Under the bottle tub of a chromatography pump sits a pan that carries the tray and leads spills away. In mm: x from the centre line, y from the rear, z from the bench.

- It stands on a cover at z 202, in four seats 21.6 × 22.6 and 1 deep, at (±140, 14.5) and (±115, 396).
- Tub underside at z 211, with bosses for 2.9 mm screws at (±135, 45) and (±135, 365).
- Load: four bottles, 101 in diameter, 15 N each, two abreast in a tub 304 wide inside.
- A broken litre bottle drains through a 2 mm hole in the tub at (−40, 375). It must fall into a funnel 20 × 26 at (−35, 412), z 181, clear of the cover's edge, which lies at y 401 there.
- Side panels stand on the rim at z 219; their tabs hang inside it at x 158.1 to 159.6.
- Water, methanol, ethanol, acetonitrile.
- 2,000 a year.

Acetonitrile decides the material: it attacks PC-ABS, so the pan is moulded in polypropylene, with 30 % glass for stiffness. Walls are 2.5 mm.

The spout leaves the front wall at x −40 and ends at y 416, beyond the cover's edge and above the funnel. Its bore narrows from 4.6 to about 4 mm. That is still four times the area of the tub's 2 mm hole, so the pan should not fill. The bore's lower edge lies just below the pan floor, so liquid does not stand behind a sill. The floor is level, though, and the hollows of the four feet open into it, 3 mm deeper: a film on the floor and about 0.8 ml in each foot stay behind and have to dry.

Two ribs at x ±55 rise 4.5 mm to the tub. With two 101 mm bottles spaced evenly in 304 mm, each stands over a rib. The screw wells also reach the tub, which keeps their holes above liquid on the floor.

Four hollow feet, 21 × 22 mm, drop into the seats with about 0.3 mm of play all round. The row of slots along each side is open at the rim, so the mould forms it without slides.

The model, in FreeCAD:

```python
"""Tray foot."""

import math
import FreeCAD as App
import Part
from FreeCAD import Vector

WIDTH, DEPTH = 325, 420  # the tray, and the cover that it stands on
WALL = 2.5
DRAFT = 1
SHUT_OFF = 4
BOW, BOW_R = 30, 81  # curved recess in the front
FOOT_Z = (204, 219)
FEET = [(s * x, y) for x, y in ((140, 14.5), (115, 396)) for s in (-1, 1)]  # closer in front, so that the tray seats one way round
SPOUT_X, SPOUT_UP = -40, 4.2  # axis of the spout above the pan's underside; its bore lies about level with the floor
FALL = 1.2
NOTCH_X = (-149, 128)
NAME_PLATES, NAME_SIZE, NAME_SUNK = [(-123, 9), (123, 194)], (50, 8), 0.6  # recesses in the front wall; only x is used here, as both lie at z 212
TUB_FLOOR = 211
TUB_SCREWS = [(x, y) for x in (-135, 135) for y in (45, 365)]
Y = Vector(0, 1, 0)
Z = Vector(0, 0, 1)


def rod(point, way, d, length, draft=0):
    if draft:
        return Part.makeCone(d / 2, d / 2 - length * math.tan(math.radians(draft)), length, Vector(*point), way)
    return Part.makeCylinder(d / 2, length, Vector(*point), way)


def rectangle(w, h, r, centre):
    """A level rectangular wire, with rounded corners if r is given."""
    x, y = w / 2 - r, h / 2 - r
    corners = [centre + Vector(*p) for p in ((x, y, 0), (-x, y, 0), (-x, -y, 0), (x, -y, 0))]
    if not r:
        return Part.makePolygon(corners + corners[:1])
    arcs = [Part.makeCircle(r, p, Z, 90 * k, 90 * k + 90) for k, p in enumerate(corners)]
    edges = []
    for k, arc in enumerate(arcs):
        following = arcs[(k + 1) % 4]
        edges += [arc, Part.makeLine(arc.Vertexes[-1].Point, following.Vertexes[0].Point)]
    return Part.Wire(edges)


def lug(point, way, w, h, length, r=0, draft=DRAFT):
    """A rectangular block along way (up or down), narrowing by the draft."""
    start = Vector(*point)
    inset = length * math.tan(math.radians(draft))
    first = rectangle(w, h, r, start)
    last = rectangle(w - 2 * inset, h - 2 * inset, r - inset if r else 0, start + way * length)
    return Part.makeLoft([first, last], True, True)


def pan_form(rim, end, inset=0):
    """The outside of a pan from its rim down to its closed end; with an inset, its hollow."""
    length = rim - end - inset
    form = lug((0, DEPTH / 2, rim), -Z, WIDTH - 2 * inset, DEPTH - 2 * inset, length, 1.5)
    r = BOW_R + inset
    bow = Part.makeCone(r, r + length * math.tan(math.radians(DRAFT)), length, Vector(0, DEPTH - BOW + BOW_R, rim), -Z)
    form = form.cut(bow)
    return form.makeFillet(0.8, [e for e in form.Edges if e.CenterOfMass.z < end + inset + 0.01])


def wells(pan, points, start, end, hole=3.4):
    """Screw wells from the outside of a pan up to what it is screwed to."""
    for x, y in points:
        pan = pan.fuse(rod((x, y, start + 1), Z, 11.5, end - start - 1, DRAFT))
        pan = pan.cut(rod((x, y, start), Z, 7.5, end - start - WALL, DRAFT))
        pan = pan.cut(rod((x, y, end), -Z, hole, WALL))
    return pan


def leak_pan(z, foot):
    spout_z = z[0] + SPOUT_UP
    pan = pan_form(z[1], z[0])
    pan = pan.fuse(rod((SPOUT_X, DEPTH - 24, spout_z), Y, 7.5, 20, DRAFT))
    pan = pan.cut(pan_form(z[1], z[0], WALL))
    pan = pan.cut(rod((SPOUT_X, DEPTH - 4, spout_z), -Y, 4.6, 21, DRAFT))
    pan = pan.fuse([lug((x, y, z[0]), -Z, 21, 22, foot, 1) for x, y in FEET])
    pan = pan.cut([lug((x, y, z[0] + WALL + FALL), -Z, 16, 17, foot + FALL, 1) for x, y in FEET])
    rear_notch = lug((sum(NOTCH_X) / 2, 1, z[1]), -Z, NOTCH_X[1] - NOTCH_X[0], 6, 5.5, draft=SHUT_OFF)
    return pan.cut(rear_notch)


def name_recess(x, z):
    w, h = NAME_SIZE
    return Part.makeBox(w, NAME_SUNK, h, Vector(x - w / 2, DEPTH - NAME_SUNK, z - h / 2))


def foot_vents():
    return [lug((s * (WIDTH / 2 - 1), 38 + 8.5 * k, FOOT_Z[1]), -Z, 6, 4.4, 4.5, draft=SHUT_OFF) for s in (-1, 1) for k in range(34)]


floor = FOOT_Z[0] + WALL
foot = leak_pan(FOOT_Z, 3)
foot = wells(foot, TUB_SCREWS, FOOT_Z[0], TUB_FLOOR)
foot = foot.fuse([lug((x, 200, floor), Z, 1.5, 340, TUB_FLOOR - floor) for x in (-55, 55)])  # under the bottles
foot = foot.cut(foot_vents())
foot = foot.cut([name_recess(x, 212) for x, _ in NAME_PLATES])

result = foot.removeSplitter()
Part.show(result)
```
